A robot's brick clamp has fourteen rows, and in each row two sliding fingers run on a pair of these. The clamp hangs on the arm, so its mass comes off the payload.

- Supports, measured from the clamp's middle: 16.1 mm holes at 0 and ±430 mm, and blind holes of the same size whose floors are at ±701 mm.
- On the upper one of each pair, bronze sliders with a 16.1 mm bore, 120 mm long, travel 30 mm between the inner supports; polymer bushes run on the lower one.
- A finger's 415 N pull acts 162 mm from the bricks' push, which puts up to 67 N m of bending on the piece.
- Wet clay dust; the surface must not wear.
- 5,600 a year.

Twenty-eight of them hang on the arm, so mass matters as much as bending. Hollow shafting of 16 mm outside and 12 mm bore keeps 68% of a solid bar's stiffness at 44% of its mass: 0.97 kg each and 27 kg in all, where solid bars would weigh 62 kg.

If one section took the full 67 N m, the stress would be 67,000 / 275 = 244 MPa, which hardened shaft steel bears.

The stock is bought hardened, ground and hard-chromed, so the shop only cuts it to length and the bronze runs on a finished surface. Catalogue shafting of 16 mm has a smaller bore, commonly 7 or 10 mm, so this section is made to order, 7.8 km of it a year. Bare steel would rust in the wet clay dust, and the rust would wear rod, bronze and bushes. So the order asks for 20 µm of hard chrome, as piston rods have, with the 16 mm measured over it to suit the 16.1 mm holes. The cut ends stay bare, but they lie in the blind holes, where nothing slides. At 1,401 mm the rod has 1 mm of play between the blind holes' floors. Those floors hold it endways, so it needs no thread, groove or cross hole.

CAD program (FreeCAD, mm):

```python
"""Guide rod. z runs along it from one end, which lies 700.5 from the clamp's middle."""

import FreeCAD as App
import Part
from FreeCAD import Vector

GUIDE_D = 16  # over the hard chrome
HANGER_T = 16
ROD_HANGER_Y = 700

GUIDE_SINK = 9
GUIDE_L, GUIDE_BORE = 2 * (ROD_HANGER_Y + GUIDE_SINK) - HANGER_T - 1, 12
inner = GUIDE_BORE
outer = GUIDE_D
length = GUIDE_L

result = Part.makeCylinder(outer / 2, length).cut(Part.makeCylinder(inner / 2, length))
Part.show(result)
```
